Front half of a robot gripper's casing; 2,000 a year, in dusty halls. Origin: gripper axis on the coupling's face, z toward the fingers, y forward. Millimetres.

- Rear half: meets at y 0; M3 threads at x ±31.5, z 38.5.
- Coupling: rim bore 71.2, 2.8 high; M5 threads at (±18, 24).
- Motor plate: radius 32.5, z 21.5 to 27.5; M3 screws from below at (±5, 21), 3 mm dowel at (5.5, 27.5).
- Motor: under its plate, 35 across about x -15.3, y 0, down to z 5.5. Board: radius 32.5, z 1.9 to 3.5. Board and motor plate are cut away within 7 of the M5 screws.
- Cranks: 10 thick about y 0; pivots x ±30.6, z 54.9, in 6×4 bushes; undersides 5.5 below pivot when open. Swing: 46° up; stop 1° past open. Their toothed sectors, 6 thick, reach 27.6 from the pivots toward the worm.
- Inner finger pivots: x ±12.7, z 61.3; bushes with 0.5 flanges, inside forks 27.3 wide.
- Worm's bearing cup: 16.6 across, shoulder with shim z 81.1, neck 10.
- Palm pad: on top, z 83.1.
- Light pipe: 3 across, z 8.5.

Loads: cup 515 N up; crank bush 550 N, mostly down; inner bush 245 N up.

So many seats and hollows in one thin shell, 2,000 times a year, suit die casting in A380. The gear hollow opens to the parting face and the motor hollow to the coupling, so each draws out straight, with draft. Walls are 2.5 mm round the gears, 4 mm round the worm's bearing cup and 3.5 mm or more round the motor, but only 2 mm over that cup, and 1.5 mm at the spigot and between the M5 heads and the motor hollow.

Only the working faces are machined. The crank slot's cheek lies at y 5.15, for 0.15 mm of side play. Its sill at z 49.2 meets the crank just past full opening. Crank bushes sit in blind bores with 2 mm of wall behind them. The inner pivots get bosses up to y 13, so that the bush flanges run beside the forks.

A milled flat under the roof takes the worm's thrust: 515 N over about 50 mm² of roof round the cup's edge is 10 MPa in shear. Bending is far worse: the shim presses on average 4.4 mm from the front wall. With a plain flat across the roof and walls of 2.5 mm, the casing's rounded edge would leave only 1.5 mm over the flat's corner. On a strip some 20 mm wide that gives about 300 MPa, far over A380's yield of about 160. The front wall, loaded 6 mm off its middle, would come to about 160 as well.

Cup and palm pad leave just 2 mm for the roof between them. So the flat, at z 81.1, is the floor of a half-round seat of radius 8.6, sunk into a cast roof 4 mm thick that holds the thin roof all round the cup. The shim presses on average 2 mm inside this edge, which is 27 mm long: 515 × 2 / 27 is 38 Nmm on each millimetre, or about 60 MPa in 2 mm of roof. The 4 mm roof carries the thrust on to the front wall, 4.8 mm away, at about 45 MPa. From the pivot bosses up, the wall in front of the cup stands 1.5 mm further out, at y 13, with its rounded edge. Its 4 mm bend at about 70 MPa, and the finger forks, which begin at y 13.65, still pass. A T-slot cutter mills the seat from the parting side, with its shank in the half bore for the cup's neck. The rear half bears the same 515 N and would yield with a plain flat and thin walls, so its designer is asked for the same seat, roof and wall. The halves close round the cup with or without that change.
 The M5 heads sit on columns at z 27. A tight spot is above the motor plate's threads, where about 1.3 mm of roof remains.

CAD program (CadQuery, mm):

```python
"""Front casing."""

import math
import cadquery as cq

STOCK = 0.5
PITCH = {2: 0.4, 2.5: 0.45, 3: 0.5, 4: 0.7, 5: 0.8, 6: 1, 8: 1.25}
CLEAR = {2: 2.4, 2.5: 2.9, 3: 3.4, 4: 4.5, 5: 5.5, 6: 6.6, 8: 8.5}
COUNTERBORE = {2.5: 5, 3: 6, 4: 8, 5: 9, 6: 11}
RIB_W = 7
DRUM_R, DRUM_TOP, DRUM_EDGE, DRUM_SPIGOT_R, DRUM_SPIGOT, DRUM_ROOM_R, DRUM_ROOF = 37.5, 36, 6, 35.5, 3, 34, 32.5
SLAB_HALF, SLAB_TOP, SLAB_EDGE, SLAB_DRAFT, CASING_WALL = 11.5, 83.3, 4.5, 2, 2.5
SLAB = [(32, 26, 0), (37.4, 35, 10), (37.4, 44, 10), (44, 56, 10), (20, SLAB_TOP, 9)]  # x, z, corner radius
CASING_SCREW, GRIPPER_BOLT, GRIPPER_BOLT_SEAT, LIGHT_Z, LIGHT_D = (31.5, 38.5), (18, 24), 27, 8.5, 3  # the bolts stand clear of the open fingers, for a straight key
CRANK_SLOT = (47, 69)
CRANK_STOP_Z = 49.2
PIVOT_BOSS_R = 7.5
PIVOT_BOSS_Y = 13.5
INNER_PIVOT = (12.7, 61.3)
CRANK_PIVOT = (30.6, 54.9)
CRANK_T = 10
SIDE_PLAY = 0.15
BUSH_D = 6
BUSH_LENGTH = 4
BUSH_FLANGE_T = 0.5
MOUNT_Z = 21.5
MOUNT_T = 6
MOUNT_POSTS = [(5, 21), (5, -21), (-5, 21), (-5, -21)]
MOUNT_THREAD = 7
MOUNT_DOWELS = [(5.5, 27.5), (-5.5, -27.5)]
MOUNT_DOWEL_D = 3
MOUNT_DOWEL_LENGTH = 10
CUP_R = 8.3
CUP_NECK_R = 5
CUP_WALL = 4  # roof and front wall round the worm's bearing cup, whose thrust bends them
CUP_SHOULDER = SLAB_TOP - CASING_WALL + 0.3
CUP_SEAT_W = 6
CUP_SEAT_R = CUP_R + 0.3
CASING_GRIP = 6


def half_section(*corners):
    """The section of a turned shape from corners (radius, z) or (radius, z, chamfer)."""
    points = []
    for before, here, after in zip(corners[-1:] + corners[:-1], corners, corners[1:] + corners[:1]):
        corner = cq.Vector(*here[:2])
        points += [corner + (cq.Vector(*p[:2]) - corner).normalized() * here[2] for p in (before, after)] if len(here) > 2 else [corner]
    return cq.Workplane("XZ").polyline(points).close()


def rounded_outline(*corners):
    """A flat outline from corners (x, y, radius)."""
    outline = cq.Sketch().face(cq.Wire.makePolygon([cq.Vector(x, y, 0) for x, y, _ in corners], close=True))
    for x, y, radius in corners:
        if radius:
            outline = outline.reset().vertices(cq.selectors.NearestToPointSelector((x, y, 0))).fillet(radius)
    return outline.reset()


def inset(outline, distance, kind="intersection"):
    """The outline moved inward; a negative distance moves it outward."""
    wire = outline.reset().wires().val()
    return cq.Sketch().face(wire.offset2D(-distance, kind)[0])


def drafted(workplane, outline, depth, draft):
    """An outline drawn out to a depth, narrowing by the draft angle."""
    end = inset(outline, abs(depth) * math.tan(math.radians(draft)))
    return workplane.placeSketch(outline, end.moved(cq.Location((0, 0, depth)))).loft()


def round_post(point, radius, y, length, draft):
    """A round post along +Y from gripper point (x, z), narrowing by the draft angle."""
    end_radius = radius - length * math.tan(math.radians(draft))
    return cq.Workplane(obj=cq.Solid.makeCone(radius, end_radius, length, cq.Vector(point[0], y, point[1]), cq.Vector(0, 1, 0)))


def slot_post(center, point, width, z, height, draft):
    """An upright post with a slot section, from its centre and the centre of one end, narrowing by the draft angle."""
    dx, dy = point[0] - center[0], point[1] - center[1]
    length, angle = 2 * math.hypot(dx, dy), math.degrees(math.atan2(dy, dx))
    end_width = width - 2 * height * math.tan(math.radians(draft))
    return (
        cq.Workplane("XY", origin=(center[0], center[1], z))
        .slot2D(length + width, width, angle)
        .workplane(offset=height)
        .slot2D(length + end_width, end_width, angle)
        .loft()
    )


def hole(workplane, d, depth):
    return workplane.circle(d / 2).extrude(-depth)


def gripper_bolts():
    return [(i * GRIPPER_BOLT[0], j * GRIPPER_BOLT[1]) for i in (1, -1) for j in (1, -1)]


def both_sides(point):
    return [point, (-point[0], point[1])]


def level(z):
    return cq.Workplane("XY", origin=(0, 0, z))


def side_plane(y):
    """Gripper points (x, z) are drawn on this plane; it looks along -Y."""
    return cq.Workplane("XZ", origin=(0, y, 0))


def slab_outline():
    return rounded_outline(*SLAB, *[(-x, z, r) for x, z, r in reversed(SLAB)])


def casing_outside():
    drum = rounded_outline((0, 0, 0), (DRUM_SPIGOT_R - 0.5, 0, 0), (DRUM_SPIGOT_R, 0.5, 0), (DRUM_SPIGOT_R, DRUM_SPIGOT, 0), (DRUM_R, DRUM_SPIGOT, 0),
                           (DRUM_R, DRUM_TOP, DRUM_EDGE), (0, DRUM_TOP + 2, 0))
    part = cq.Workplane("XZ").placeSketch(drum).revolve(180, (0, 0, 0), (0, 1, 0))

    slab = drafted(side_plane(0), slab_outline(), -SLAB_HALF, SLAB_DRAFT)
    slab = slab.faces(">Y").edges().filter(lambda e: e.Center().z > SLAB[0][1] + 1).fillet(SLAB_EDGE)
    part = part.union(slab)

    for point in both_sides(INNER_PIVOT):
        part = part.union(round_post(point, PIVOT_BOSS_R, SLAB_HALF - 1, PIVOT_BOSS_Y - BUSH_FLANGE_T - SLAB_HALF + 1, 5))

    # the thicker wall in front of the bearing cup, from the pivot bosses to the roof
    back, face, top = SLAB_HALF - 6, SLAB_HALF - CASING_WALL + CUP_WALL, SLAB_TOP - 0.3
    wall = (
        cq.Workplane("YZ")
        .placeSketch(rounded_outline((back, INNER_PIVOT[1] - 4, 0), (face, INNER_PIVOT[1], 0), (face, top, SLAB_EDGE), (back, top, 0)))
        .extrude(15, both=True)
        .intersect(cq.Workplane("XY").polyline([(-14, back), (14, back), (13, face), (-13, face)]).close().extrude(SLAB_TOP))
    )
    part = part.union(wall)

    # the blend from the slab into the drum
    blend = (
        cq.Workplane("YZ")
        .placeSketch(rounded_outline((SLAB_HALF - 2, DRUM_TOP - 1, 0), (SLAB_HALF + 9, DRUM_TOP - 1, 0), (SLAB_HALF + 9, DRUM_TOP, 0),
                                     (SLAB_HALF + 0.2, DRUM_TOP + 1, 6), (SLAB_HALF - 0.5, DRUM_TOP + 9, 0), (SLAB_HALF - 2, DRUM_TOP + 9, 0)))
        .extrude(DRUM_R, both=True)
        .intersect(
            cq.Workplane("XY")
            .polyline([(-28, SLAB_HALF - 2), (28, SLAB_HALF - 2), (21, SLAB_HALF + 9), (-21, SLAB_HALF + 9)])
            .close()
            .extrude(SLAB_TOP)
        )
    )
    return part.union(blend)


def casing_drum_room():
    """Room for motor and board, open to the coupling"""
    room = half_section((0, 0), (DRUM_ROOM_R, 0), (DRUM_ROOM_R - 0.8, DRUM_ROOF, 2), (0, DRUM_ROOF)).revolve(180, (0, 0, 0), (0, 1, 0))
    for x, y in gripper_bolts()[::2]:
        room = room.cut(slot_post((1.1 * x, 1.1 * y), (x, y), COUNTERBORE[5] + 1.6, 0, DRUM_ROOF, -1.5))
    for x, y in MOUNT_POSTS[::2]:
        room = room.cut(slot_post((x, y + 8), (x, y), RIB_W, MOUNT_Z + MOUNT_T, DRUM_ROOF - MOUNT_Z - MOUNT_T, -4))
    return room


def casing_gear_room():
    """Room for worm and sectors, open to the parting face"""
    room = drafted(side_plane(0), inset(slab_outline(), CASING_WALL, "arc"), CASING_WALL - SLAB_HALF, 3)
    room = room.faces(">Y").edges().filter(lambda e: e.Center().z > SLAB[0][1] + CASING_WALL + 1).fillet(SLAB_EDGE - CASING_WALL)
    room = room.cut(cq.Workplane("XY").box(4 * DRUM_R, 4 * DRUM_R, DRUM_ROOF, centered=(True, True, False)))
    for point, radius, y in ((CASING_SCREW, 4.2, 0), (CRANK_PIVOT, 6, CRANK_T / 2 + SIDE_PLAY - STOCK)):
        for place in both_sides(point):
            room = room.cut(round_post(place, radius, y, SLAB_HALF - y, -3))
    # the thicker roof round the bearing cup, clear of the sectors
    low = SLAB_TOP - CUP_WALL
    roof = rounded_outline((-13, low, 2), (13, low, 2), (13, low + 10, 2), (-13, low + 10, 2))
    room = room.cut(drafted(side_plane(0), roof, -SLAB_HALF, -3))
    return cq.Workplane(obj=max(room.solids().vals(), key=lambda s: s.Volume()))


def crank_ways(depth):
    x, (low, high) = CRANK_PIVOT[0], CRANK_SLOT
    way_out = rounded_outline((x - 8, low, 3.5), (x + 4, low, 3.5), (x + 6.2, CRANK_STOP_Z, 1), (x + 20, CRANK_STOP_Z, 3.5), (x + 20, high, 3.5), (x - 8, high, 3.5))
    return side_plane(0).placeSketch(way_out).extrude(-depth).mirror("YZ", union=True)


cheek = CRANK_T / 2 + SIDE_PLAY
part = casing_outside().cut(casing_drum_room()).cut(casing_gear_room()).cut(crank_ways(cheek))

# half-round seat milled into the thicker roof, where the bearing cup passes on the worm's thrust
part = part.cut(hole(level(CUP_SHOULDER), 2 * CUP_SEAT_R, CUP_SEAT_W))

part = part.cut(hole(side_plane(cheek).pushPoints(both_sides(CRANK_PIVOT)), BUSH_D, -BUSH_LENGTH - 0.3 if False else BUSH_LENGTH + 0.3))
part = part.cut(hole(side_plane(cheek).pushPoints(both_sides(INNER_PIVOT)), BUSH_D, SLAB_HALF))
part = part.cut(hole(level(SLAB_TOP + 1), 2 * CUP_NECK_R, CUP_WALL + 2))

part = part.cut(hole(level(GRIPPER_BOLT_SEAT).pushPoints(gripper_bolts()[::2]), CLEAR[5], GRIPPER_BOLT_SEAT))
part = part.cut(level(GRIPPER_BOLT_SEAT).pushPoints(gripper_bolts()[::2]).circle(COUNTERBORE[5] / 2).extrude(15))

# blind threads, with two pitches of core hole over them
part = part.cut(level(MOUNT_Z + MOUNT_T).pushPoints(MOUNT_POSTS[::2]).circle(3 / 2).extrude(MOUNT_THREAD))
part = part.cut(level(MOUNT_Z + MOUNT_T).pushPoints(MOUNT_POSTS[::2]).circle((3 - PITCH[3]) / 2).extrude(MOUNT_THREAD + 2 * PITCH[3]))
part = part.cut(level(MOUNT_Z).pushPoints(MOUNT_DOWELS[:1]).circle(MOUNT_DOWEL_D / 2).extrude(MOUNT_DOWEL_LENGTH + 1))

part = part.cut(hole(side_plane(0).pushPoints(both_sides(CASING_SCREW)), CLEAR[3], SLAB_HALF))
part = part.cut(hole(side_plane(CASING_GRIP).pushPoints(both_sides(CASING_SCREW)), COUNTERBORE[3], 2 * SLAB_HALF))
part = part.cut(hole(side_plane(CASING_GRIP).pushPoints([(0, LIGHT_Z)]), LIGHT_D, DRUM_R))

result = part
```
